Four posts hold the top plate of a racing quadcopter 25 mm above its deck. An M3 screw enters each end by 6 to 6.2 mm and is tightened to 0.6 N m at most. Printed holders are pushed along the post and grip it with bores of 4.45 mm, meant to be 0.05 mm tight. When the craft rolls over on its roof, a sideways push of 15 N may fall on only two posts. The posts are exposed to dust and knocks, and the holders slide on and off for repairs. We use 800 a year.

The holders' bores settle the outside at 4.5 mm, so an M3 thread leaves a wall of only 0.75 mm. Tightening presses with about 0.6 / (0.2 × 0.003) = 1,000 N on the 5.2 mm² of end face between the chamfer and the plate's 3.2 mm hole, or about 190 MPa. That calls for a strong alloy, so I take 7075-T6, turned from bright bar and anodised against wear from the holders.

The sideways push matters less. Two posts held at both ends see 7.5 × 12.5 = 94 N mm each, about 13 MPa in the threaded wall.

Each end is threaded 8 mm deep, which leaves nearly 2 mm beyond the longest screw. The tapping drill goes to 10.5 mm to give the tap room. The two drillings stop 2.5 mm apart, so the middle stays solid. The edges get a chamfer of 0.2 mm, enough to start a printed bore without shaving it, while most of the narrow end face is left to stand on.

The part in build123d (millimetres):

```python
"""Standoff."""

import math
from build123d import *

M3 = 3
M3_CORE = 2.5
POST_D, POST_H = 4.5, 25
POST_THREAD, POST_DRILL, POST_CHAMFER = 8, 10.5, 0.2
UP = (Align.CENTER, Align.CENTER, Align.MIN)

with BuildPart() as post:
    Cylinder(POST_D / 2, POST_H, align=UP)
    chamfer(post.edges().filter_by(GeomType.CIRCLE), POST_CHAMFER)
    point = M3_CORE / 2 / math.tan(math.radians(59))
    for end, way in ((0, 1), (POST_H, -1)):
        bore = [(0, 0), (M3 / 2, 0), (M3 / 2, POST_THREAD), (M3_CORE / 2, POST_THREAD), (M3_CORE / 2, POST_DRILL), (0, POST_DRILL + point)]
        with BuildSketch(Plane.XZ):
            Polygon(*[(r, end + way * z) for r, z in bore[::way]], align=None)
        revolve(axis=Axis.Z, mode=Mode.SUBTRACT)

result = post.part
```
